- One of four identical gears in a train that slows a pool cleaner's steering cam to about one turn for 500 of the rotor, in six equal meshes.
- Two parallel 6 mm shafts, 23 mm apart, carry the train, and successive gears sit on alternate shafts.
- Along the shafts each gear starts 5.5 mm after the one before, so those on the same shaft follow every 11 mm.
- The first driver is a 12-tooth pinion, module 1, 20°.
- Worst tooth load: 5 N coming in, 15 N going out. The fastest gear turns at 81 rpm.
- Submerged in chlorinated water, without lubricant.
- 200,000 a year.

Identical gears mean one tool, so each is a compound: a wheel, and a pinion like the one that drives it. With 12 teeth on the pinion, 23 mm centres give the wheel 34. Each mesh then reduces by 2.83, and six give 517 to 1.

The wheel is 4.5 mm wide and the pinion 6.3 mm, 10.8 mm together. That leaves 0.2 mm of end play in the 11 mm pitch. The pinion is longer than the wheel it drives, so they stay in full mesh when the gears drift along their shafts.

At 15 N the pinion's teeth see about 14 MPa, which acetal carries easily. It also runs wet and hardly swells. The wheel's faces are relieved by 1 mm each, to a 2.5 mm web. The bore starts at 6.15 mm and opens slightly toward the pinion's end, where a chamfer helps to thread the shaft.

The model, in build123d:

```python
"""Reduction gear."""

import math
from build123d import *

WALL = 2.5
FINE_DRAFT = 0.6
TOOTH_DRAFT = 0.5
MODULE, PRESSURE_ANGLE, BACKLASH = 1, 20, 0.24
ADDENDUM, DEDENDUM, ROOT_ROUND = 0.8, 1.2, 0.35
PINION = 12
STACK_WHEEL = 34
PINION_R = MODULE * PINION / 2 + ADDENDUM
SHAFT_HOLE_D = 6.15
STACK_W = 4.5
STACK_PINION_W = 6.3


def polar(radius, degrees):
    return radius * math.cos(math.radians(degrees)), radius * math.sin(math.radians(degrees))


def slope(degrees):
    return math.tan(math.radians(degrees))


def disc(diameter, at=(0, 0)):
    return Face(Wire.make_circle(diameter / 2, Plane(origin=(*at, 0))))


def level(z):
    return Plane.XY.offset(z)


def teeth(count, inward=False, stock=0.0):
    """An involute gear with a tooth on +u. inward: the hole of a ring gear, with a gap on +u. stock grows it all round."""
    pitch = MODULE * count / 2
    base = pitch * math.cos(math.radians(PRESSURE_ANGLE))
    tip = pitch + (DEDENDUM if inward else ADDENDUM) + stock
    root = pitch - (ADDENDUM if inward else DEDENDUM) + stock
    half = math.pi * MODULE / 4 + (BACKLASH if inward else -BACKLASH) / 4 + stock * pitch / base

    def flank(radius):
        roll, roll_0 = math.acos(base / max(radius, base)), math.radians(PRESSURE_ANGLE)
        return math.degrees(half / pitch + math.tan(roll_0) - roll_0 - math.tan(roll) + roll)

    low = root if inward else root + ROOT_ROUND
    foot = base if base - low > 0.3 else low
    heel = flank(foot) * foot / low  # below the involute the flanks run parallel
    radii, step, edges = (foot, (foot + tip) / 2, tip), 360 / count, []
    for centre in (step * k for k in range(count)):
        up = [polar(r, centre - flank(r)) for r in radii]
        down = [polar(r, centre + flank(r)) for r in radii[::-1]]
        start, end = polar(low, centre - heel), polar(low, centre + heel)
        edges += [Edge.make_line(start, up[0])] if foot > low else []
        edges += [Edge.make_three_point_arc(*up), Edge.make_three_point_arc(up[2], polar(tip, centre), down[0]), Edge.make_three_point_arc(*down)]
        edges += [Edge.make_line(down[2], end)] if foot > low else []
        edges.append(Edge.make_three_point_arc(end, polar(root, centre + step / 2), polar(low, centre + step - heel)))
    return Face(Wire(edges))


def long_pinion(z, width):
    """A pinion from z upward, with draft."""
    return Solid.make_loft([(level(z + h) * teeth(PINION, False, 0.02 - h * slope(TOOTH_DRAFT))).outer_wire() for h in (0, width)], ruled=True)


def spur(count, width, hub):
    """A gear with its web in the middle, built along z from one face."""
    with BuildPart() as gear:
        extrude(teeth(count), amount=width)
        relief = disc(MODULE * count - 2 * DEDENDUM - 4) - disc(hub)
        depth = (width - WALL) / 2
        extrude(relief, amount=depth, mode=Mode.SUBTRACT)
        extrude(level(width) * relief, amount=-depth, mode=Mode.SUBTRACT)
    return gear.part


def stack_gear(wheel_w, pinion_w):
    with BuildPart() as gear:
        add(spur(STACK_WHEEL, wheel_w, 2 * PINION_R + 0.4))
        add(long_pinion(wheel_w, pinion_w))
        extrude(disc(SHAFT_HOLE_D), amount=wheel_w + pinion_w, taper=-FINE_DRAFT, mode=Mode.SUBTRACT)
        extrude(level(wheel_w + pinion_w) * disc(SHAFT_HOLE_D + 1.5), amount=-1, taper=45, mode=Mode.SUBTRACT)
    return gear.part


with BuildPart() as gear:
    add(stack_gear(STACK_W, STACK_PINION_W))

result = gear.part
```
